A tubular guard protects a sonar on top of an underwater vehicle. At one front corner three tubes meet and need a joint.

Datum: a point on the cross tube's axis; X aft, Y outboard, Z up (mm).
- Cross tube: 20 in diameter, along Y, arriving from inboard and ending at Y = +5. It has a vertical 5.5 hole at Y = -4. It stays in for good.
- Post: ends in a flat metal tang, 5 thick and 14 wide, with a 5.2 eye at (-40, 0, -5). The eye's axis is (0, 0.957, 0.288); the post runs off along (0, 0.288, -0.957).
- Side rail: the same tang, eye at (45, 0, 1), axis along Y. It runs aft and is laid in from above, last.
- Each tang widens to a 20 tube between 12 and 22 from its eye.
- Handlers pull with up to 300 N. Fresh water.

Needed: one a year.

The three directions do not share a plane, so milling this from solid would take several set-ups. A single piece in PA12 from the powder printer gets the angles for nothing.

A beam, 76 mm long, 22 wide and 26 high, links the two eyes and holds the cross tube between them. The tube's socket is 20.3 mm in diameter and 26 mm deep, with 0.15 mm round the tube for epoxy. A vertical 5.5 mm hole takes a bolt through joint and tube as well.

Each tang sits in a fork with a 5.4 mm gap. The outer cheek is 5 mm thick. The inner one is 9 mm, so that it holds an 8 mm threaded insert and no loose nut is needed. If the outer cheek took all 300 N, its bearing stress would be 300 / (5 × 5) = 12 MPa, which PA12 stands. The rail's fork is open at the top, so the rail drops in after the rest is built.

The part in CadQuery (millimetres):

```python
"""Starboard guard joint."""

import math
import cadquery as cq

CLEAR = {3: 3.4, 4: 4.5, 5: 5.5}
INSERT_LENGTH = {4: 6, 5: 8}
TUBE_D = 20
GLUE_LINE = 0.15
SOCKET_D = TUBE_D + 2 * GLUE_LINE
TANG_R = 7
TANG_L = 12
FORK_R, FORK_GAP, FORK_OUTER, FORK_INNER = 11, 5.4, 5, 9
CROSS_X, CROSS_Z, CROSS_HALF = -360, 925, 80
GUARD_X, GUARD_FOOT_Y, GUARD_TOP_Y = -400, 140, 75
GUARD_BOLT_Y = 71
GUARD_JOINT_ZS = (912, 938)

FORK_HEAD = FORK_GAP / 2 + FORK_OUTER
FORK_BACK = -FORK_GAP / 2 - FORK_INNER


def belt(workplane, radius, end, end_radius):
    """The taut line round a circle at the origin and a circle at end."""
    heading = math.atan2(end[1], end[0])
    spread = math.acos((radius - end_radius) / math.hypot(*end))

    def near(angle):
        return (radius * math.cos(angle), radius * math.sin(angle))

    def far(angle):
        return (end[0] + end_radius * math.cos(angle), end[1] + end_radius * math.sin(angle))

    return (
        workplane.moveTo(*near(heading + spread))
        .threePointArc(near(heading + math.pi), near(heading - spread))
        .lineTo(*far(heading - spread))
        .threePointArc(far(heading), far(heading + spread))
        .close()
    )


def peg(plane, start, end, diameter):
    """A cylinder along the plane's normal, from start to end."""
    return cq.Workplane(plane).workplane(offset=start).circle(diameter / 2).extrude(end - start)


def fork_boss(pin):
    """The boss round a pin."""
    return peg(pin, FORK_BACK, FORK_HEAD, 2 * FORK_R)


def fork_slot(body, pin, opening=()):
    """The slot for a tang, open toward the strut and toward opening, with the holes for its screw and insert."""
    room = TANG_R + 0.6
    for x, y in [(1, 0.2), (1, -0.2), *opening]:
        floor = cq.Workplane(pin).workplane(offset=-FORK_GAP / 2)
        body = body.cut(belt(floor, room, (40 * x, 40 * y), room + 1).extrude(FORK_GAP))
    body = body.cut(
        cq.Workplane(
            obj=cq.Solid.makeCone(
                TANG_R + 1.5, TUBE_D + 4, 40, pin.toWorldCoords((TANG_L - 0.6, 0, 0)), pin.xDir
            )
        )
    )
    return (
        body.cut(peg(pin, FORK_BACK, FORK_HEAD, CLEAR[5]))
        .cut(peg(pin, FORK_HEAD, FORK_HEAD + 30, 11))
        .cut(peg(pin, FORK_BACK, FORK_BACK + INSERT_LENGTH[5], 6))
        .cut(peg(pin, FORK_BACK - 45, FORK_BACK, 7))
    )


low, high = GUARD_JOINT_ZS

# The pins at the head of the guard post and at the foot of the guard rail
post_foot = cq.Vector(GUARD_X, GUARD_FOOT_Y, 704)
post_head = cq.Vector(GUARD_X, GUARD_TOP_Y, 920)
post_way = post_head - post_foot
post_pin = cq.Plane(
    origin=post_head, xDir=post_way * -1, normal=post_way.cross(cq.Vector(1, 0, 0))
)
rail_pin = cq.Plane(origin=(-315, GUARD_TOP_Y, 926), xDir=(1, 0, 0), normal=(0, 1, 0))

body = (
    cq.Workplane(origin=(CROSS_X, (62 + 84) / 2, (low + high) / 2))
    .box(398 - 322, 84 - 62, high - low)
    .edges("|Y and >X")
    .fillet(3)
    .edges("<X and <Z")
    .fillet(2)
    .edges("<X and >Z")
    .fillet(8)
)

mouth = cq.Plane(origin=(CROSS_X, 54, CROSS_Z), xDir=(1, 0, 0), normal=(0, 1, 0))
body = (
    body.union(peg(mouth, 0, 70 - 54, TUBE_D + 5.6))
    .union(fork_boss(post_pin))
    .union(fork_boss(rail_pin))
)

# A bore with a lead-in
body = body.cut(peg(mouth, 0, CROSS_HALF - 54, SOCKET_D)).cut(
    cq.Workplane(
        obj=cq.Solid.makeCone(
            SOCKET_D / 2 + 0.6, SOCKET_D / 2 - 0.2, 0.8, mouth.origin, mouth.zDir
        )
    )
)

body = body.cut(
    cq.Workplane(origin=(CROSS_X, GUARD_BOLT_Y, low)).circle(CLEAR[5] / 2).extrude(high - low)
)

body = fork_slot(body, post_pin)
body = fork_slot(body, rail_pin, [(0, -1), (math.sqrt(0.5), -math.sqrt(0.5))])

result = body.translate((-CROSS_X, -GUARD_TOP_Y, -CROSS_Z))
```
